This link joins an arm's upright base joint to its level shoulder joint. The datum is the crossing of the shoulder axis' height with the base axis; x is forward, y left.

Below, the base joint's hub is 40 mm across and ends at z = -27. It has six M4 threads on a 30 mm circle and a 4 mm dowel on the same circle, 30° left of forward. The joint's fixed cap, 70 mm wide, lies at z = -35.

The shoulder joint comes as a tested module along y at x = 70. Its 74 mm sleeve enters from the left, its 80 mm collar stops at y = 36, and its lid closes a 74 mm bore at y = -48. At y = -18.3 it has M3 threads at top, front and bottom, and two seats for 4 mm shoulder screws halfway between.

Cables pass from the hub's centre into the module, and must be reachable from above. There a 64 mm lid with an O-ring closes a 57 mm bore at z = 14. It is screwed to two M3 posts, 30 mm long, which stand 22.5 mm left and right of the base axis and end at z = 10. Loads are 46 N m of tilt and 70 N m peak at the module. It gets splashed. 120 a year.

Two barrels at right angles with a cable way between them suit a hollow casting: A356, sand cast round one core, then bored and painted. Milled from solid, most of the block would end as chips.

The upright barrel is 48 mm tall and starts 1 mm above the fixed cap. A 7 mm deep socket centres it on the hub. The dowel enters a radial slot, so it clocks the link without fighting the pilot. Six M4 screws clamp the 7 mm floor; 46 N m of tilt puts about 4 x 46/(6 x 0.03) = 1.0 kN on the worst one. The module's peak also passes through the link into these screws, and puts at least 4 x 70/(6 x 0.03) = 1.6 kN on it. Above the floor a 57 mm room, open at the top, gives access to screws and plugs.

The drum is 80 mm outside, flush with the module's collar, which leaves a 3 mm wall round the sleeve. The neck has 4 mm walls at its sides and top and a floor of about 9 mm, and its hollow leads the cables across.

CAD program (build123d, mm):

```python
"""Shoulder."""

import math
from bisect import bisect
from functools import cache
from itertools import accumulate
from types import SimpleNamespace as Sizes
from build123d import *

SHOULDER_OFFSET = 70
SHOULDER_RISE = 35
SHOULDER_Y = 60
JOINT_GAP = 1
HUB_OUT = 8
BARREL = 48
ROOT_D, ROOT_ROOM, ROOT_FLOOR, ROOT_POSTS, CABLE_WAY = 64, 57, 14, 22.5, 12
SOCKET = HUB_OUT - JOINT_GAP
NECK_ROWS = [(0, -30, 30, -28, 10), (25, -37, 30, -28, 10), (50, -45, 30, -26, 11), (SHOULDER_OFFSET, -45, 30, -24, 12)]
ROOT_DOWEL, ROOT_DOWEL_ANGLE = 4, 30  # clocks a barrel on its hub
SLOT_PLAY, SLOT_OVER = 0.04, 0.6  # a hub's dowels enter radial slots, so much wider and longer than they are thick: its pilot alone centres the link
FITTED_D = 4


class Module(Sizes):
    __hash__ = object.__hash__


def joint_sizes(**given):
    """A joint module. Heights run along its axis, from the bearing cap's face at 0 back into the link."""
    j = Module(**given)
    j.cap_t, j.bearing_z = 6.5, -5.5
    j.cap_pcd = (j.roller[1] + j.od - 3) / 2
    j.washer_z = j.bearing_z - j.roller[2]
    j.cup_z = j.washer_z - j.washer_t
    j.spline_z = j.cup_z - j.cup_l
    j.shield_z = j.spline_z - j.spline_w
    j.stack_z = j.shield_z - j.shield_t
    j.plate_z = j.stack_z - j.stack - j.winding - 1
    j.back_z = j.plate_z - j.plate_t
    j.screw_z = j.back_z + j.plate_t / 2
    j.board_z = j.back_z - j.standoff
    j.top_z = j.board_z - BOARD_T
    j.tube_z = j.top_z - MAGNET_GAP - MAGNET_L
    j.waist = math.ceil(j.pitch_d + 2)
    j.boss_t = round(0.084 * j.pitch_d, 1)
    j.standoff_z = j.top_z - LID_STANDOFF
    j.fitted_l = (j.od - j.bore) / 2
    return j


BOARD_T = 1.6
LID_STANDOFF = 15
MAGNET_GAP = 2
MAGNET_L = 6.5
BIG = dict(ball=(15, 24, 5), wave=(19.8, 23.6, 0.3), cam_bore=12, shaft_bore=9, tube=(8, 6), washer_t=3, plate_t=5, lip=1.5, standoff=20, board_d=62, board_pcd=54,
           lead_r=27, lead_d=5, lead_angle=192, motor_plug=(26, 225), bus_r=27.5, plug_r=25.5, inlet_angle=322, plug_h=15, cores=2, phases=1.5,
           cap_n=8, spline_n=8, spline_m=3, spline_screw=16, cup_m=5, cup_screw=14, cup_thread=9, set_m=3, stack=10, brake=True, radial=(90, 180, 270), fitted=(135, 225), back_face=-108, lid=21)
MEDIUM = joint_sizes(size=17, od=70, sleeve=64, bore=60, step_z=-60, roller=(30, 55, 10), roller_pitch=42.1, shim=42, hub=40, seal=47, hub_m=4, hub_pcd=30,
                     pitch_d=43.18, spline_w=6.5, spline_pcd=54, cup_l=21.4, cup_boss=27.2, cup_bore=11, cup_pcd=19, cup_n=6, cam_hub=(20, 4.6),
                     stator_bore=43, rotor=(33, 41.8), winding=4.5, rim=1.8, slots=18, shield_t=12, notch=8, **BIG)
LARGE = joint_sizes(size=20, od=80, sleeve=74, bore=70, step_z=-24, roller=(40, 65, 10), roller_pitch=52, shim=50, hub=50, seal=58, hub_m=5, hub_pcd=38,
                    pitch_d=50.8, spline_w=7.5, spline_pcd=62, cup_l=21.3, cup_boss=32, cup_bore=16, cup_pcd=24, cup_n=8, cam_hub=(20, 4.7),
                    stator_bore=51, rotor=(40, 49.8), winding=5, rim=2, slots=18, shield_t=12.5, notch=10, **BIG)
CLEAR = {2: 2.4, 2.5: 2.9, 3: 3.4, 4: 4.5, 5: 5.5, 6: 6.6, 8: 9, 10: 11}
DOWN = (Align.CENTER, Align.CENTER, Align.MAX)
FLIP = Rot(180, 0, 0)


def polar(r, angle, z=0):
    return Vector(r * math.cos(math.radians(angle)), r * math.sin(math.radians(angle)), z)


def circle_of(pcd, count, z=0, start=0):
    return [Pos(polar(pcd / 2, start + k * 360 / count, z)) for k in range(count)]


def facing(at, way):
    """A place whose z points that way."""
    return Plane(origin=at, z_dir=way).location


def radial(d, z, angles):
    return [facing(polar(d / 2, a, z), polar(1, a)) for a in angles]


def turned(*corners):
    """Half section of a round piece from corners (diameter, z) or (diameter, z, chamfer)."""
    points, cut = [Vector(c[0] / 2, c[1]) for c in corners], []
    for k, (corner, p) in enumerate(zip(corners, points)):
        cut += [p + (q - p).normalized() * corner[2] for q in (points[k - 1], points[(k + 1) % len(points)])] if len(corner) > 2 else [p]
    with BuildSketch(Plane.XZ) as half:
        Polygon(*cut, align=None)
    return half.sketch


def dowel_slots(d, places):
    """A slot along the x of each place."""
    with BuildSketch(*map(Plane, places)) as slots:
        SlotOverall(d + SLOT_OVER, d + SLOT_PLAY)
    return slots.sketch


def spokes(pcd, z, angles):
    """Places on a circle, each with its x pointing outward."""
    return [Rot(0, 0, angle) * Pos(pcd / 2, 0, z) for angle in angles]


def section(x, y0, y1, z0, z1, n, mid, slope):
    """A full oval across x, whose halves lean in from the parting at mid."""
    y, half, edges = (y0 + y1) / 2, (y1 - y0) / 2, []
    for high in (z1 - mid, z0 - mid):
        lean, turns = slope * abs(high), [k * math.pi / 400 for k in range(401)]
        rise = [abs(math.sin(t)) ** (2 / n) if 0 < k < 400 else 0 for k, t in enumerate(turns)]
        fine = [Vector(x, y + (half - lean * r) * math.copysign(abs(math.cos(t)) ** (2 / n), math.cos(t)), mid + high * r) for t, r in zip(turns, rise)]
        run = [0, *accumulate((b - a).length for a, b in zip(fine, fine[1:]))]
        spots = [(bisect(run, s := run[-1] * k / 12) - 1, s) for k in range(1, 12)]
        points = [fine[0], *(fine[i] + (fine[i + 1] - fine[i]) * ((s - run[i]) / (run[i + 1] - run[i])) for i, s in spots), fine[-1]]
        ways = [Vector(0, -lean, way * high).normalized() * (run[-1] / 12) for way in (1, -1)]
        edges.append(Edge.make_spline(points, ways, parameters=list(range(13)), scale=False))
    return Wire(edges)


def row_at(rows, x):
    """The row at x, on curves that pass through the given rows without overshooting them."""
    k = min(bisect([r[0] for r in rows], x), len(rows) - 1) - 1
    rates = [[(v - u) / (b[0] - a[0]) for u, v in zip(a, b)] for a, b in zip(rows, rows[1:])]
    slopes = [rates[0], *([2 * p * q / (p + q) if p * q > 0 else 0 for p, q in zip(a, b)] for a, b in zip(rates, rates[1:])), rates[-1]]
    h = rows[k + 1][0] - rows[k][0]
    t = (x - rows[k][0]) / h
    return [(1 + 2 * t) * (1 - t) ** 2 * a + t * (1 - t) ** 2 * h * p + t * t * (3 - 2 * t) * b + t * t * (t - 1) * h * q for a, b, p, q in zip(rows[k], rows[k + 1], slopes[k], slopes[k + 1])]


def flowing(rows, wall=0, n=4.5, mid=0, short=0):
    """A smooth body along x through rows (x, y0, y1, z0, z1); with a wall, the room inside it."""
    sections = []
    for k in range(12):
        x, y0, y1, z0, z1 = row_at(rows, rows[0][0] + (rows[-1][0] - short - rows[0][0]) * k / 11)
        sections.append(section(x, y0 + wall, y1 - wall, z0 + wall, z1 - wall, n, (z0 + z1) / 2 if mid is None else mid, math.tan(math.radians(1.5))))
    return Solid.make_loft(sections)


def rod(d, start, end):
    start, end = Vector(start), Vector(end)
    return Solid.make_cylinder(d / 2, (end - start).length, Plane(origin=start, z_dir=end - start))


def slab(x, y, z):
    return Solid.make_box(x[1] - x[0], y[1] - y[0], z[1] - z[0], Plane((x[0], y[0], z[0])))


def root_slot(j):
    """On the socket's floor, facing the hub."""
    return spokes(j.hub_pcd, SOCKET, [ROOT_DOWEL_ANGLE])[0] * FLIP


def root_features(j):
    """Socket, bolt circle, dowel slot and lid room of a barrel that stands on a hub; z = 0 is the face toward the joint."""
    revolve_cut = turned((0, 0), (j.hub + 1, 0), (j.hub, 0.5), (j.hub, SOCKET), (CABLE_WAY, SOCKET), (CABLE_WAY, ROOT_FLOOR), (ROOT_ROOM, ROOT_FLOOR), (ROOT_ROOM, BARREL - 0.5), (ROOT_ROOM + 1, BARREL), (0, BARREL))
    with BuildPart() as room:
        revolve(revolve_cut, Axis.Z)
        with Locations(circle_of(j.hub_pcd, 6, ROOT_FLOOR)):
            Cylinder(CLEAR[j.hub_m] / 2, ROOT_FLOOR - SOCKET, align=DOWN)
        extrude(dowel_slots(ROOT_DOWEL, [root_slot(j)]), SOCKET - ROOT_FLOOR)
        with Locations([polar(ROOT_POSTS, a, ROOT_FLOOR) for a in (90, 270)]):
            Cylinder(1.5, ROOT_FLOOR, align=DOWN)
    return room.part


def module_seat(j):
    """Bore and screw holes of a barrel that takes a joint module, in the module's place."""
    with BuildPart() as seat:
        revolve(turned((0, j.step_z), (j.sleeve + 1, j.step_z), (j.sleeve, j.step_z - 0.5), (j.sleeve, j.back_face + 0.5), (j.sleeve + 1, j.back_face), (0, j.back_face)), Axis.Z)
        with Locations(radial(j.od, j.screw_z, j.radial)):
            Cylinder(CLEAR[3] / 2, 5, align=DOWN)
            Cone(1.5, 3.4, 1.9, align=DOWN)
        with Locations(radial(j.od, j.screw_z, j.fitted)):
            Cylinder(FITTED_D / 2, 5, align=DOWN)
    return seat.part


SHOULDER_FOOT = JOINT_GAP - SHOULDER_RISE  # in the shoulder: z = 0 is the second axis' height
DRUM_PLACE = Plane((SHOULDER_OFFSET, SHOULDER_Y, 0), x_dir=(-1, 0, 0), z_dir=(0, 1, 0)).location
DRUM_ENDS = SHOULDER_Y + LARGE.back_face, SHOULDER_Y + LARGE.step_z


def shoulder_body(stock=0):
    """Upright barrel, neck and drum; the barrel has draft from the drum's axis."""
    top, d = SHOULDER_FOOT + BARREL, MEDIUM.od
    with BuildPart() as body:
        revolve(turned((0, SHOULDER_FOOT - stock), (d - 0.6 - stock * 0.05, SHOULDER_FOOT - stock), (d + 1, 0), (d + 0.4, top - 2), (ROOT_D, top - 1), (ROOT_D - 0.1 - stock * 0.1, top + stock), (0, top + stock)), Axis.Z)
        add(flowing(NECK_ROWS, n=3.5))
        add(rod(LARGE.od, (SHOULDER_OFFSET, DRUM_ENDS[0] - stock, 0), (SHOULDER_OFFSET, DRUM_ENDS[1] + stock, 0)))
    return body.part


def shoulder_room():
    return flowing(NECK_ROWS, 4, n=3.5) - slab((-50, 100), (-60, 60), (-50, SHOULDER_FOOT + ROOT_FLOOR + 1.5))


@cache
def make_shoulder():
    with BuildPart() as casting:
        add(shoulder_body())
        add(shoulder_room(), mode=Mode.SUBTRACT)
        add(Pos(0, 0, SHOULDER_FOOT) * root_features(MEDIUM), mode=Mode.SUBTRACT)
        add(DRUM_PLACE * module_seat(LARGE), mode=Mode.SUBTRACT)
    return casting.part


result = make_shoulder()
```
